Feet of a walking robot are driven by eccentrics threaded on a 4 mm shaft with one flat, 3.5 mm across from flat to back. This one serves two neighbouring feet on each of two shafts, eight pieces a year. The throw is 2.5 mm, and must point 135° from the flat, to one side for one foot and to the other side for its neighbour. Each carries a 10 x 15 x 4 mm ball bearing pressed on its outside, and the feet follow each other every 4.5 mm along the shaft; the eccentrics lie end to end between shims. The shaft turns both ways at 5,400 rpm with up to 0.07 N m. Landings push up through whichever foot is lowest, an estimated 890 N in all.

Two mirrored throws at 135° don't need two designs: turned over on the shaft, the same piece points to the other side of the flat.

The length is 4.5 mm, equal to the pitch. The stack of eccentrics therefore spaces the feet by itself, and neighbouring 4 mm bearings stay 0.5 mm apart. The outside is 10.005 mm, a light press fit in the bearing, with 0.2 mm chamfers to start it.

The bore follows the shaft with 0.015 mm of play all round, flat included, so the flat carries the torque without a key or grub screw. It is broached after turning.

On the side away from the throw only 5.0 - 2.5 - 2.015 = 0.49 mm remains. That is accepted, because a landing loads the lowest foot, whose thick side then points down, and the bearing's inner ring backs the thin wall. 7075-T6 gives the strength at low mass.

CAD program (FreeCAD, mm):

```python
"""Outer eccentric."""

import FreeCAD as App
import Part
from FreeCAD import Vector

GAP = 0.2  # here the size of the end chamfers
FOOT_PITCH = 4.5
THROW = 2.5
CAM_D = 10.005
CAM_ANGLES, CAM_PLAY = (45, 135), 0.015  # from the shaft's flat to the throw: 135 for this piece, 45 for the eccentrics of the shaft's other two feet
SHAFT_D = 4
SHAFT_FLAT = 3.5


def shaft_hole(angle):
    """The gearmotor's flatted shaft, as it lies in an eccentric whose throw stands at that angle to the flat."""
    hole = Part.makeCylinder(SHAFT_D / 2 + CAM_PLAY, 2 * FOOT_PITCH, Vector(0, 0, -FOOT_PITCH))
    flat = Part.makeBox(SHAFT_D, SHAFT_D, 2 * FOOT_PITCH,
                        Vector(SHAFT_FLAT - SHAFT_D / 2 + CAM_PLAY, -SHAFT_D / 2, -FOOT_PITCH))
    hole = hole.cut(flat)
    hole.rotate(Vector(0, 0, 0), Vector(0, 0, 1), -angle)
    hole.translate(Vector(-THROW, 0, 0))
    return hole


angle = CAM_ANGLES[1]

# the bearing's inner ring backs its thin side
cam = Part.makeCylinder(CAM_D / 2, FOOT_PITCH, Vector(0, 0, -FOOT_PITCH / 2))
cam = cam.makeChamfer(GAP, [e for e in cam.Edges if isinstance(e.Curve, Part.Circle)])
cam = cam.cut(shaft_hole(angle))

result = cam
Part.show(result)
```
